- An upright in the welded frame of a mobile robot, between the equipment shelf and the deck that carries the arm.
- Heights above the floor: shelf's top face 238 mm; underside of the end piece that closes the upright 557 mm.
- Worst load at the top: 1.8 kN down from the arm's tilting moment and the deck's weight, and 430 N sideways when the arm swings round.
- On four of every six, a small rail that carries cables is welded to one side at 470 mm.
- Electrical units stand as near as 37 mm to its axis.
- Dry indoor use; painted with the frame.
- 120 a year.

Sideways load governs here. Taken as a cantilever, the upright sees 430 N x 0.319 m = 137 N m at the shelf.

Square tube 40 x 40 x 3 mm has a section modulus of about 4.7 cm³, so the stress is 29 MPa. The 1.8 kN adds about 4 MPa. S235 has ample reserve, which the welds at the foot can use.

I choose square tube over round because the rails then meet flat faces and need no coped ends. Its faces lie 20 mm from the axis, which leaves 17 mm to the nearest unit.

The piece is stock tube sawn square to 319 mm, the distance between shelf and end piece. It has no holes: everything that joins it is welded on.

CAD program (CadQuery, mm):

```python
"""Post. z = 0 is its foot, on the shelf's top face, 238 mm above the floor."""

import cadquery as cq

BAY_TOP = 232
SHELF_T = 6
SHELF_Z = BAY_TOP + SHELF_T
POST = 40
POST_TOP = 557
POST_WALL = 3

side = POST
wall = POST_WALL
length = POST_TOP - SHELF_Z

bore = (
    cq.Workplane("XY")
    .rect(side - 2 * wall, side - 2 * wall)
    .extrude(length)
    .edges("|Z")
    .fillet(wall)
)

result = (
    cq.Workplane("XY")
    .rect(side, side)
    .extrude(length)
    .edges("|Z")
    .fillet(2 * wall)
    .cut(bore)
)
```
